Tools bolt to this piece at the end of a robot arm, and they are changed often. Its outer face follows ISO 9409-1-31.5-4-M5: a Ø40 rim, a Ø20 recess, a Ø5 pin hole and four M5 threads on 31.5 mm. That face lies 16 mm ahead of a gear's output face. The output is Ø31, stands 3 mm proud of the gear's fixed ring, and has six M3 threads on a 14 mm circle and two 3 mm pin holes at radius 12.5, each midway between two threads. Peak torque is 12 N m. To set the axis's zero, a 5 mm gauge pin in the piece's rim, opposite the Ø5 pin hole, has to touch another in the wrist, which is parallel to the axis, 40.5 mm out from it and 5 mm to the side. 800 a year.

Repeated tool changes wear threads and pilots, so I take C45 steel, turned and nickel plated, not aluminium.

The standard's Ø20 recess is 10 mm deep and also hides the six gear screws. On their 14 mm circle the heads reach a radius of 9.75 mm, just inside it, and bear on a 6 mm floor. Behind, a 2 mm skirt centres the flange on the Ø31 output and stays 1 mm off the fixed ring.

One 3 mm dowel sets the angle and can carry the torque alone: 12 / 0.0125 = 960 N, or 80 MPa on its 4 mm of depth in the flange and 136 MPa in shear across the pin. Soft steel yields in shear at some 140 MPa, which leaves no margin, so I take a through-hardened pin, which bears several times that. The M5 holes are drilled 11.4 mm deep and leave nearly 4 mm of steel behind them. The gauge-pin hole goes 7 mm into the rim, 9 mm behind the tool face.

The part in CadQuery (millimetres):

```python
"""Tool flange. z = 0 is the gear's mounting face; the gear's output face is at z = 25 and the tool face at z = 41."""

import math
import cadquery as cq

WRIST = 85
LEAD_IN = 0.5
PITCH = {3: 0.5, 4: 0.7, 5: 0.8, 6: 1.0, 8: 1.25, 10: 1.5}
CLEAR = {3: 3.4, 4: 4.5, 5: 5.5, 6: 6.6, 8: 9}

FLAT_LENGTH = 25
FLAT_OUTPUT = 31
FLAT_OUT_CIRCLE, FLAT_OUT_GRIP = 14, 6
DRIVE_DOWEL, DRIVE_DOWEL_SPOT = (3, 8), (0, 12.5)  # the gear's pilot centres the tool flange; one dowel clocks it and carries the torque of J6
J6_X = 44
ORIGIN_PIN = 5  # the gauge pin that finds the origin of each axis
FLANGE_TOP = WRIST - J6_X
FLANGE_BOTTOM = FLAT_LENGTH - 2
FLANGE_WEB_TOP = FLAT_LENGTH + FLAT_OUT_GRIP
FLANGE_D, FLANGE_BORE, FLANGE_POCKET = 40, 8, 20
FLANGE_CIRCLE, FLANGE_PIN = 31.5, (5, 10)
FLANGE_ORIGIN, FLANGE_ORIGIN_DEPTH = (-FLANGE_D / 2, 0, FLANGE_TOP - 9), 7
HAND_BOLT, HAND_GRIP, HAND_LENGTH = 5, 5, 12

# (radius, z) of the turned body, with a lead-in at each sharp edge
outer, recess, bore, pocket = FLANGE_D / 2, FLAT_OUTPUT / 2, FLANGE_BORE / 2, FLANGE_POCKET / 2
recess_lead = (FLAT_LENGTH - FLANGE_BOTTOM) / 5
profile = [
    (outer - LEAD_IN, FLANGE_BOTTOM),
    (outer, FLANGE_BOTTOM + LEAD_IN),
    (outer, FLANGE_TOP - LEAD_IN),
    (outer - LEAD_IN, FLANGE_TOP),
    (pocket + LEAD_IN, FLANGE_TOP),
    (pocket, FLANGE_TOP - LEAD_IN),
    (pocket, FLANGE_WEB_TOP),
    (bore + LEAD_IN, FLANGE_WEB_TOP),
    (bore, FLANGE_WEB_TOP - LEAD_IN),
    (bore, FLAT_LENGTH + LEAD_IN),
    (bore + LEAD_IN, FLAT_LENGTH),
    (recess, FLAT_LENGTH),
    (recess, FLANGE_BOTTOM + recess_lead),
    (recess + recess_lead, FLANGE_BOTTOM),
]
body = cq.Workplane("XZ").polyline(profile).close().revolve(360, (0, 0, 0), (0, 1, 0))

# screws and dowel to the gear's output face
gear_face = cq.Workplane("XY", origin=(0, 0, FLAT_LENGTH))
gear_screws = gear_face.polarArray(FLAT_OUT_CIRCLE / 2, 0, 360, 6).circle(CLEAR[3] / 2).extrude(FLAT_OUT_GRIP)
gear_dowel = gear_face.center(*DRIVE_DOWEL_SPOT).circle(DRIVE_DOWEL[0] / 2).extrude(DRIVE_DOWEL[1] / 2)

# threads for the hand, each with a drill point
thread = math.ceil(HAND_LENGTH - HAND_GRIP + 1.5 * PITCH[HAND_BOLT])
drilled = thread + 3 * PITCH[HAND_BOLT]
r, core = HAND_BOLT / 2, (HAND_BOLT - PITCH[HAND_BOLT]) / 2
point = core * math.tan(math.radians(20))
tapped = (
    cq.Workplane("XZ")
    .polyline([(0, 0), (r, 0), (r, -thread), (core, -thread), (core, -drilled), (0, -drilled - point)])
    .close()
    .revolve(360, (0, 0, 0), (0, 1, 0))
    .val()
)
tool_face = cq.Workplane("XY", origin=(0, 0, FLANGE_TOP))
hand_threads = tool_face.polarArray(FLANGE_CIRCLE / 2, 45, 360, 4).eachpoint(lambda loc: tapped.moved(loc), True)
hand_pin = tool_face.center(FLANGE_CIRCLE / 2, 0).circle(FLANGE_PIN[0] / 2).extrude(-FLANGE_PIN[1])

origin_hole = cq.Workplane("YZ", origin=FLANGE_ORIGIN).circle(ORIGIN_PIN / 2).extrude(FLANGE_ORIGIN_DEPTH)

for hole in gear_screws.vals() + gear_dowel.vals() + hand_threads.vals() + hand_pin.vals() + origin_hole.vals():
    body = body.cut(hole)

result = body
```
